Pressing this button with a pen stores an encoder's zero, yet a passing hand must not work it. It slides in a 5.2 mm hole, 4.7 mm long, through the rear wall, which must stay watertight with a 3.5x1 mm O-ring. Counted inward from the hole's inner end, a switch plunger 2 mm across stands at 4.3 mm and moves 0.25 mm; board and casting tolerances may shift it by up to 0.6 mm. A return spring, 5 mm outside with 0.5 mm wire, stands on the switch's body, 5 mm from the hole's inner end. Presses reach 10 N; 20,000 pieces a year.

To be safe from a hand, the button ends flush with the wall. It is turned from acetal rod, which slides easily and does not rust; moulding would leave a parting line across the O-ring's groove, where water could creep.

The body is 5.1 mm in the 5.2 mm hole. Its groove, 3.5 mm across and 1.3 mm wide, squeezes the 1 mm cord by 15%, enough to seal and little enough to slide. A 6.4 mm collar stops against the inner end of the hole, so the spring cannot push the button out.

Below the collar a 4.04 mm seat grips the spring's 4 mm bore, which keeps the two together during assembly. A 3.4 mm pip then reaches to 0.75 mm from the plunger. That gap exceeds the 0.6 mm of tolerance, so the switch is never held down at rest. Even if the spring took none of the 10 N, the plunger would press on the pip with only about 3 MPa.

The model, in CadQuery:

```python
"""Set button."""

import cadquery as cq

FLANGE_L = 14.5
HOUSING_L = 38
LENGTH = FLANGE_L + HOUSING_L
BEARING_W = 7
FRONT_BEARING_Z = 8.5
SPACER_L = 3
REAR_BEARING_Z = FRONT_BEARING_Z + BEARING_W + SPACER_L
SHOULDER_Z = REAR_BEARING_Z + BEARING_W
COLLAR_W = 1.5
POST_L = 8
HUB_Z = SHOULDER_Z + COLLAR_W
HUB_FLANGE_T = 1.5
DISC_Z = HUB_Z + HUB_FLANGE_T
DISC_T = 1
OPTICAL_GAP = 0.4
SENSOR_H = 0.9
RIM_Z = DISC_Z + DISC_T + OPTICAL_GAP + SENSOR_H
BOARD_T = 1.6
INTERFACE_Z = RIM_Z + BOARD_T + POST_L
INTERFACE_TOP = INTERFACE_Z + BOARD_T
SWITCH_H = 1.5
REAR_WALL = 2.2
BUTTON_HOLE = 5.2
INSIDE_Z = LENGTH - REAR_WALL
BUTTON_BOSS_H = 2.5
BUTTON_PLAY, BUTTON_COLLAR_D, BUTTON_COLLAR_T = 0.1, 6.4, 1
BUTTON_LAND = 1
BUTTON_GROOVE_D = 3.5
BUTTON_GROOVE_W = 1.3
PIP_D, PIP_GAP = 3.4, 0.75  # the gap takes the tolerances of boards, posts and casting
SPRING_D = 5
SPRING_WIRE = 0.5
SPRING_SEAT_L = 0.6
SPRING_GRIP = 0.04
BUTTON_Z = INSIDE_Z - BUTTON_BOSS_H


def section(*points):
    """Half section through the axis, from (diameter, z) corners."""
    return cq.Workplane("XZ").polyline([(d / 2, z) for d, z in points]).close()


def make_ring(outside, bore, height):
    return cq.Workplane("XY").circle(outside / 2).circle(bore / 2).extrude(height)


def button_outline():
    """From its face to its collar, which bears on the housing's boss at z = 0."""
    d, top = BUTTON_HOLE - BUTTON_PLAY, LENGTH - BUTTON_Z
    return [(d - 0.4, top), (d, top - 0.2), (d, 0), (BUTTON_COLLAR_D, 0), (BUTTON_COLLAR_D, -BUTTON_COLLAR_T)]


def button_stem():
    """The seat that the spring grips, and the pip that presses the switch."""
    seat, seat_z = SPRING_D - 2 * SPRING_WIRE + SPRING_GRIP, -BUTTON_COLLAR_T - SPRING_SEAT_L
    return [(seat, -BUTTON_COLLAR_T), (seat, seat_z), (PIP_D, seat_z), (PIP_D, INTERFACE_TOP + SWITCH_H + PIP_GAP - BUTTON_Z)]


outline = button_outline() + button_stem()
button = section((0, outline[0][1]), *outline, (0, outline[-1][1])).revolve(360, (0, 0), (0, 1))
groove = make_ring(BUTTON_HOLE, BUTTON_GROOVE_D, BUTTON_GROOVE_W)
button = button.cut(groove.translate((0, 0, LENGTH - BUTTON_Z - BUTTON_LAND - BUTTON_GROOVE_W)))

result = button
```
